- Purpose: to spread the foot of a rod handle over a thin side panel.
- Handle: 16 mm round rod, square to the panel, with an M6 thread in its end.
- Panel: 4.5 mm of aluminium sheet in two layers, with a 6.6 mm hole. An M6 × 16 screw comes from behind.
- Datum: the hole's centre on the panel's outer face. The panel's lower edge is 13 mm below it.
- Load: a downward pull on the handle bends its foot with 11.6 N m.
- Hands pass close by, so no sharp rim.
- Quantity: 40 a year.

On its own the rod would bear on the sheet only 8 mm below the screw: 11.6 N m / 8 mm = 1,450 N. A wider foot spreads that force.

I turn a cup of 6061, 28 mm across. It bears down to the panel's edge, 13 mm below the screw, and so loads a wider area of the sheet. Its rim passes the edge by 1 mm, so a larger cup would gain nothing on that side.

The floor is 2 mm thick, which leaves the M6 × 16 screw 9.5 mm of thread in the rod. The bore is 16.6 mm and 8 mm deep, so it hides the rod's end and lets it drop in. A 3 mm chamfer takes the outer rim away from fingers.

The model, in CadQuery:

```python
"""Grip collar. Spreads a grip's foot on the side plate."""

import cadquery as cq

CLEAR = {3: 3.4, 4: 4.5, 5: 5.5, 6: 6.6, 8: 9}
LEAD_IN = 0.5
GRIP_D = 16
COLLAR_D, COLLAR_H, COLLAR_FLOOR = 28, 10, 2

bore_d = GRIP_D + 0.6

result = (
    cq.Workplane("XY")
    .circle(COLLAR_D / 2)
    .extrude(COLLAR_H)
    .faces("<Z").edges().chamfer(0.3)
    .faces(">Z").edges().chamfer(3)
    .faces(">Z").workplane(origin=(0, 0, COLLAR_H))
    .hole(bore_d, COLLAR_H - COLLAR_FLOOR)
    .faces(">Z").edges("%CIRCLE").edges(cq.selectors.RadiusNthSelector(0)).chamfer(LEAD_IN)
    .faces("<Z").workplane(origin=(0, 0, 0))
    .hole(CLEAR[6])
)
```
